- Stands on a robot's moving platform. It takes the pull of one 6 mm hose and one 5 mm lead before their connectors, and anchors a safety cord.
- Datum: the platform's ball plane, heights in mm.
- Seat: an upright flat 22 wide, from −18 to 9, with M4 threads at 1 and −11.
- Two cable ties, 4.6 wide, hold the lines at heights 28 and 39, below passing rod pins. They must not slide.
- The cord's M5 eye screw, with a nut behind, sits at height 78. The eye's centre stands 7.5 in front of the bracket.
- Cord pull when it catches the platform: taken as 130 N, five times half of 5.2 kg. It acts mainly upward, with 76 N sideways and 31 N outward.
- Fast motion, splashed water.
- 400 a year.

All the attachments lie on one upright line, so a flat strip is enough and needs no bend. It is laser-cut from 5 mm 5052 sheet, then drilled and countersunk in a jig. The alloy stands up to water unpainted.

The strip is 16 mm wide up to height 46 and narrows to a 12 mm head round the eye screw. Notches 6 mm wide and 1.5 mm deep at 28 and 39 keep the ties in place. Countersunk M4 screws leave the front smooth for the lines.

The cord bends the strip where it leaves the platform, 69 mm below the eye. The outward 31 N gives 32 MPa there, the sideways 76 N 25 MPa, and the upward pull, 10 mm off the strip's middle, about 15 MPa. Even if all three added up, they would make about 75 MPa, there and at the lower notch. The seat can only push, though, so the outward pull is held at the upper screw, 77 mm below the eye, where the countersunk hole weakens the strip: its section modulus is 38 mm³ against outward bending and about 200 mm³ against sideways bending. There the outward, sideways and upward pulls give at most 63, 29 and 27 MPa, about 120 MPa in all, against a yield near 190 MPa, so the bracket stays straight after a catch.

The model, in CadQuery:

```python
"""Line bracket. Holds one hose and one lead, so that their pull and bending end here and not at elbow or plug; its head takes the eye of a catch cord."""

import cadquery as cq

CLEAR = {3: 3.4, 4: 4.5, 5: 5.5, 6: 6.6, 8: 9, 10: 11, 12: 13.5}
SINK = 2.24  # ISO 10642 head, in thread diameters
BRACKET_W = 16
BRACKET_T = 5
BRACKET_SCREWS = (1, -11)
BRACKET_TIES = (39, 28)
BRACKET_NOTCH = (6, 1.5)
BRACKET_SHOULDER, BRACKET_EYE, BRACKET_HEAD_W = 46, 78, 12


def notches(width, waist, at):
    """A notch in each edge of a strip along X, at each x."""
    return (
        cq.Workplane("XY")
        .pushPoints([(x, side * (waist / 2 + 2 * width)) for x in at for side in (-1, 1)])
        .rect(width, 4 * width)
        .extrude(BRACKET_T)
        .edges("|Z")
        .fillet(0.7)
    )


def bracket_plate():
    """X runs up the platform; the ties lie in the notches."""
    foot = BRACKET_SCREWS[1] - 6
    head = (
        cq.Workplane("XY")
        .center(BRACKET_SHOULDER, 0)
        .slot2D(2 * (BRACKET_EYE - BRACKET_SHOULDER) + BRACKET_HEAD_W, BRACKET_HEAD_W)
        .extrude(BRACKET_T)
    )
    return (
        cq.Workplane("XY")
        .center((foot + BRACKET_SHOULDER) / 2, 0)
        .rect(BRACKET_SHOULDER - foot, BRACKET_W)
        .extrude(BRACKET_T)
        .edges("|Z")
        .fillet(2)
        .union(head)
        .cut(notches(BRACKET_NOTCH[0], BRACKET_W - 2 * BRACKET_NOTCH[1], BRACKET_TIES))
    )


bracket = (
    bracket_plate()
    .faces(">Z")
    .workplane(origin=(0, 0, 0))
    .pushPoints([(x, 0) for x in BRACKET_SCREWS])
    .cskHole(CLEAR[4], SINK * 4, 90)
    .faces(">Z")
    .workplane(origin=(0, 0, 0))
    .pushPoints([(BRACKET_EYE, 0)])
    .hole(CLEAR[5])
)

result = bracket
```
